- Cover for the electronics of a toy quadcopter, and the face the buyer sees: it should be glossy black. A repairer takes it off by hand, without tools.
- Datum: centre of the base's underside, z up, mm.
- The base is an oval 40.1 x 49.7 at z 0.7, bevelled inward by 0.7 below that, and nearly upright up to z 2.2.
- Four 2.5 square arms leave on the diagonals, axis at z 3.7. Under each, a tab of the base, 2.7 wide and up to z 2.2, reaches 22.5 from the centre.
- Inside stand connectors to z 9.0 (x ±13.6 to ±16.8, y within ±7.2), clamp ears of radius 2.4 round (±14.4, ±10.1) and (±10.1, ±14.4) to z 6.8, with 2.0 screw heads on them to z 7.5, clamp ends 4.5 wide over the arms, out to 20.5 from the centre and also to z 6.8, and an aerial wire reaching z 18.5 near the middle.
- Propeller discs pass 34.7 from the centre, above z 7.6.
- 50,000 a year, flown indoors and in gardens.

A glossy cover that snaps on by hand points to ABS, injection moulded in a polished cavity. I make it an egg-like dome, 42 x 51.6 mm and 21.1 high with a 1 mm wall. That leaves about 1.5 mm over the aerial wire and stays well clear of the propeller discs.

The lowest 2.4 mm is a nearly straight skirt that grips the base with 0.05 mm of overlap a side. Four beads, 7 mm long and 0.25 proud, snap under the base's bevel. They are ramped both ways, so a pull frees the cover, and they are low enough to strip off the mould's core without slides.

The arms pass through four notches open at the rim, so the cover drops straight on. They are 2.9 mm wide at the top, which leaves 0.2 mm each side of an arm, and widen downward to find it.

The part in build123d (millimetres):

```python
"""Canopy."""

from functools import cache
from math import radians, tan
from build123d import *

WALL = 1.0
DRAFT = 1.0
PLAY = 0.2  # between moulded pieces that slide
ARM_Z = 35.5
ARM_SIDE, ARM_CORNER = 2.5, 0.35
ARM_START = 14.0  # from the centre
HUB_Z = 31.8
CANOPY_A, CANOPY_B, CANOPY_H, CANOPY_SKIRT = 21.0, 25.8, 21.1, 2.4
BEAD, BEAD_H, BEAD_L = 0.25, 0.75, 7.0
NOTCH_W = ARM_SIDE + 2 * PLAY
HUB_BEVEL = 0.7
ARM_AXIS = ARM_Z - HUB_Z
SOCKET_R = (ARM_START - WALL, 20.5)


def dome(inset):
    """The canopy's body, so much inside its skin."""
    a, b = CANOPY_A - inset, CANOPY_B - inset
    waist = a - CANOPY_SKIRT * tan(radians(DRAFT))
    with BuildPart() as body:
        with BuildSketch(Plane.XZ):
            with BuildLine():
                Polyline((0, CANOPY_H - inset), (0, 0), (a, 0), (waist, CANOPY_SKIRT))
                EllipticalCenterArc((0, CANOPY_SKIRT), waist, CANOPY_H - CANOPY_SKIRT - inset)
            make_face()
        revolve(axis=Axis.Z)
        scale(by=(1, b / a, 1), about=(0, 0, 0))
    return body.part


def rim_oval(inset, z=0):
    with BuildSketch(Plane.XY.offset(z)) as oval:
        Ellipse(CANOPY_A - inset, CANOPY_B - inset)
    return oval.sketch


def canopy_notches():
    top, flare = ARM_AXIS + NOTCH_W / 2, NOTCH_W * tan(radians(4 * DRAFT))
    with BuildPart() as notch:
        with BuildSketch(Plane.YZ.offset(SOCKET_R[1] - WALL)) as outline:
            Polygon((-NOTCH_W / 2 - flare, -1), (NOTCH_W / 2 + flare, -1), (NOTCH_W / 2, top), (-NOTCH_W / 2, top))
            fillet(outline.vertices().group_by(Axis.Y)[-1], ARM_CORNER + PLAY)
        extrude(amount=CANOPY_B - SOCKET_R[1])
    with BuildPart() as notches:
        with PolarLocations(0, 4, start_angle=45):
            add(notch.part)
    return notches.part


@cache
def make_canopy():
    with BuildPart() as beads:  # snap under the hub's bevelled edge; ramped both ways, so that a hand pulls the canopy off
        loft([rim_oval(WALL / 2), rim_oval(WALL / 2, HUB_BEVEL + PLAY)])
        loft([rim_oval(WALL + 0.05), rim_oval(WALL + BEAD, BEAD_H / 3), rim_oval(WALL + BEAD, BEAD_H / 2), rim_oval(WALL - PLAY, HUB_BEVEL + PLAY)], ruled=True, mode=Mode.SUBTRACT)
        with BuildSketch():
            Rectangle(BEAD_L, 3 * CANOPY_B)
            Rectangle(3 * CANOPY_A, BEAD_L)
        extrude(amount=CANOPY_SKIRT, mode=Mode.INTERSECT)
    with BuildPart() as canopy:
        add(dome(0))
        add(dome(WALL), mode=Mode.SUBTRACT)
        add(beads.part)
        add(canopy_notches(), mode=Mode.SUBTRACT)
    return canopy.part


result = make_canopy()
```
